- Holds 180 kg of spray liquid on a small crawler; vented.
- Datum: the middle of the guard opening, on the deck's top.
- The tank drops in from above through a guard ring 278 mm up, 492 mm long and 868 mm wide inside, with 37.5 mm corners. Stay below 700 mm.
- Two bought G3/4 sockets, 34 mm outside, leave the rear face 34 mm up, 120 and 310 mm left of the middle. They must pass the guard too.
- A third such socket drains the tank on the centreline, ahead of the hull's front, which is 172 mm forward. Little liquid may remain.
- On top: a bought lid ring, 192 mm bore and 228 mm flange, and a 180 mm filter basket.
- Two people lift it empty by bought handles, one at each end, which may not stand out.
- Crop chemicals, sun, knocks.
- 300 a year.

HDPE resists the chemicals and lets bought fittings be welded on. Plain HDPE turns brittle in the sun, so the powder must be a UV-stabilised grade. At 300 a year, rotation moulding suits a hollow body this large: the mould is simple and the wall even.

The body measures 484 × 860 × 482 mm, leaving 4 mm to the guard all round. With a 4.5 mm wall it holds about 185 litres and weighs some 8 kg. If the long sides bulge, the guard catches them. Rotation moulding commonly holds 1%, which is 9 mm on the width, against 8 mm of play in all. So that every tank drops in, the drawing asks for a width of 860 +0/-8 mm, and each tank cools on a jig that holds it; at 852 mm the tank still holds some 183 litres.

Radii of 75 mm along the body and 45 mm at the ends let the powder flow and spread the load. A dish, 22 mm deep, takes each handle within the outline. The dishes' middles are 351 mm up, so the handles hang some 22 mm over the guard ring. With the dishes at half height, 100 mm lower, they would hang just under the ring, which would stop the hands as the tank is lifted out. The flat ends are stiffened by two pressed ribs, 8 mm deep, that stand in a V round the dish; an X across the middle would cut into its rim.

The neck is 250 mm across and 18 mm high, with a flat top for the lid ring; its 180 mm mouth is routed open.

Three 34 mm holes take the sockets. The drain's points down and 25 degrees forward through the lower front corner, past the hull, near the lowest point. On level ground the socket's lip, 5 mm above the floor, keeps back about 1.4 litres; with the machine parked 5 degrees nose down only 0.1 litre stays, so it must be drained that way. The mould parts across the middle, so the halves draw off endways.

The model, in build123d:

```python
"""Tank. The origin is the body's middle, 241 mm above the brief's datum; x points forward, y left and z up.
TANK_X, PORT_X and the heights HULL_TOP, DECK, TANK_Z and PORT_Z count from the machine's own datum."""

import functools
import math
from build123d import *

RIGHT, LEFT = SIDES = (-1, 1)
FORE = (1, 0, 0)
UP = (0, 0, 1)
CUT = Mode.SUBTRACT
FOOT = (Align.CENTER, Align.CENTER, Align.MIN)
SHEET = 3
HULL_TOP = 405
DECK = HULL_TOP + SHEET
TANK_L, TANK_W, TANK_H, TANK_CORNER, TANK_EDGE, TANK_WALL = 484, 860, 482, 75, 45, 4.5  # the width is held to +0/-8, so that every tank drops into the guard
TANK_X, TANK_Z = 396, DECK + TANK_H / 2
RIB_AT, RIB_LEAN, RIB_L, RIB_W, RIB_DEEP, DENT_BROW, DENT_FOOT = (90, -20), 21, 280, 30, 8, 18, 7  # two ribs stand in a V round the dish
DISH_Z, DISH_D, DISH_DEEP = 110, 96, 22  # so high that the handles hang over the guard ring
NECK_D, NECK_H, MOUTH_D, MOUTH_H = 250, 18, 180, 10
OUTLET_Y, RETURN_Y, PORT_Z = 120, 310, DECK + 34  # two sockets are welded low into the rear face, well inside the guard
PORT_D, PORT_L, PORT_PROUD = 34, 42, 2  # they pass the rail when the tank is lifted out
PORT_X = TANK_X - TANK_L / 2 - PORT_PROUD
TANK_DRAIN_LEAN, TANK_DRAIN_PROUD = 25, 35  # a third socket drains it: under the overhang, ahead of the hull, and flush inside


def at(x, y, z, way=UP, turn=0):
    """A place whose z points along way, turned about it. Unturned, its x lies along the machine, or across if z does."""
    return Location(Plane((x, y, z), (0, 1, 0) if abs(way[0]) == 1 else FORE, way)) * Rot(0, 0, turn)


def outward(side, x, reach, z, way=1, turn=0):
    """A place so far out on that side, whose z points outward (way 1) or inward (-1)."""
    return at(x, side * reach, z, (0, side * way, 0), turn)


def polar(radius, degrees):
    return radius * math.cos(math.radians(degrees)), radius * math.sin(math.radians(degrees))


def outline(points, plane=Plane.XY, radii=0):
    """A polygon's face on that plane, with one radius for all corners or one for each."""
    radii = radii if isinstance(radii, list) else [radii] * len(points)
    face = Face(Wire.make_polygon([Vector(*p) for p in points]))
    for point, radius in zip(points, radii):
        if radius:
            face = face.fillet_2d(radius, [face.vertices().sort_by_distance(Vector(*point))[0]])
    return plane * face


def rod(start, way, d, length, mode=Mode.ADD):
    with Locations(Plane(start, z_dir=way)):
        Cylinder(d / 2, length, align=FOOT, mode=mode)


def tank_dents(wall):
    """The two ribs and the handle's dish that are pressed into each end, under z = 0; y is up."""
    ease = wall * math.tan(math.pi / 8)
    with BuildPart() as dents:
        for lean in SIDES:
            with BuildSketch(Plane.XY.offset(-RIB_DEEP)):
                with Locations((lean * RIB_AT[0], RIB_AT[1])):
                    SlotCenterToCenter(RIB_L, RIB_W + 2 * ease, rotation=90 - lean * RIB_LEAN)
            rib = extrude(amount=RIB_DEEP + 1, taper=-45, mode=Mode.PRIVATE)
            add(rib.fillet(DENT_FOOT + wall, rib.edges().group_by(Axis.Z)[0]))
        r = DISH_D / 2 + ease
        add(Pos(0, DISH_Z) * Solid.revolve(outline([(0, -DISH_DEEP), (r, -DISH_DEEP), (r + DISH_DEEP + 1, 1), (0, 1)], Plane.XZ, [0, DENT_FOOT + wall, 0, 0]), 360, Axis.Z))
    return dents.part


@functools.cache
def tank_body(wall=0, mouth=MOUTH_H):
    """The tank's outside, or with a wall the room in it, about its middle."""
    ease = wall * math.tan(math.pi / 8)  # how far a 45 degree corner moves along with the wall
    end, top = TANK_W / 2 - wall, TANK_H / 2 - wall
    with BuildPart() as body:
        with BuildSketch(Plane.XZ):
            RectangleRounded(TANK_L - 2 * wall, TANK_H - 2 * wall, TANK_CORNER - wall)
        extrude(amount=end, both=True)
        fillet(body.edges().filter_by(lambda e: abs(abs(e.center().Y) - end) < 0.01), TANK_EDGE - wall)
        for side in SIDES:
            add(outward(side, 0, end, 0, turn=90 + 90 * side) * tank_dents(wall), mode=CUT)
        neck, throat = NECK_D / 2 - ease, MOUTH_D / 2 + TANK_WALL - wall
        collar = [(0, top - 1), (neck + NECK_H + 1, top - 1), (neck, top + NECK_H), (throat, top + NECK_H), (throat, TANK_H / 2 + NECK_H + mouth), (0, TANK_H / 2 + NECK_H + mouth)]
        revolve(outline(collar, Plane.XZ, [0, 0, DENT_FOOT + TANK_WALL - wall, wall, 0, 0]), Axis.Z)
        ends = body.faces().filter_by(Plane.XZ).filter_by(lambda f: abs(f.center().Y) > end - 0.01)
        fillet([edge for face in ends for wire in face.inner_wires() for edge in wire.edges()], DENT_BROW - wall)
        fillet(body.edges().filter_by(GeomType.CIRCLE).filter_by(lambda e: abs(e.arc_center.Z - top) < 0.01), DENT_BROW + wall)
    return body.part


def drain_port(proud):
    """About the tank's middle: the point so far out from its lower front corner on the drain's axis, and the way out."""
    ahead, up = polar(1, TANK_DRAIN_LEAN - 90)
    return beyond(((TANK_L / 2 - TANK_CORNER, 0, TANK_CORNER - TANK_H / 2), (ahead, 0, up)), TANK_CORNER + proud)


def beyond(port, length):
    """The port's point, moved so far along its way out, and that way."""
    point, way = port
    return tuple(Vector(point) + Vector(way) * length), way


with BuildPart() as tank:
    add(tank_body())
    add(tank_body(TANK_WALL), mode=CUT)
    for y in (OUTLET_Y, RETURN_Y):
        rod((PORT_X - TANK_X, y, PORT_Z - TANK_Z), FORE, PORT_D, PORT_L, CUT)
    rod(*drain_port(TANK_DRAIN_PROUD - PORT_L), PORT_D, PORT_L, CUT)

result = tank.part
```
